A thumb latch that keeps a drone's folding arm open swings 12 degrees on this pin. The latch is 14.6 mm wide and sits between two cast cheeks, each 4 mm thick at the pin, whose outer faces are 24.2 mm apart there; all three have 4.1 mm holes in line. A sideways jolt on landing can pull about 320 N through the latch, and the joint sees mud, pesticide and daily washing, is never oiled, and must come apart in a dealer's workshop; with four arms a drone, 32,000 pins are used a year.

Strength is enough, though bending leaves little to spare. 320 N in double shear on two sections of 12.3 mm² is only 13 MPa. But each cheek takes 160 N, and from its middle across a 0.8 mm gap to the middle of the latch's near half is 6.45 mm. That bends the pin with 1,030 N mm, or about 170 MPa, where soft 304 yields at about 200. Corrosion matters more, because a rusted pin would jam the latch, so the material is stainless 304, passivated.

The diameter is 3.96 mm, which turns freely in 4.1 mm holes. A 7 mm head stops one end, and a groove of 3.2 mm takes a standard clip at the other, so a dealer can pull the pin without drilling. From head to groove it measures 24.5 mm, which leaves 0.3 mm of end play over the cheeks and doesn't pinch them.

At 32,000 a year, cold heading from wire makes the head with hardly any waste, where turning would cut a 7 mm bar down to 4.

The model, in OpenSCAD:

```openscad
// Latch pin.

$fn = 96;

LATCH_W = 14.6;
LATCH_PIN_D = 4;

d = LATCH_PIN_D - 0.04;
grip = LATCH_W + 9.9;
head_d = 7;
head_h = 1.5;
// groove and clip: DIN 6799
groove = 3.2;
clip = 0.6;

r = d / 2;
end = -grip - clip - 3;

// A profile of (radius, height) turned about the Z axis.
rotate_extrude()
    polygon([
        [0, head_h],
        [head_d / 2 - 0.7, head_h],
        [head_d / 2, head_h - 0.7],
        [head_d / 2, 0],
        [r, 0],
        [r, -grip],
        [groove / 2, -grip],
        [groove / 2, -grip - clip - 0.05],
        [r, -grip - clip - 0.05],
        [r, end + 0.6],
        [r - 0.4, end],
        [0, end]
    ]);
```
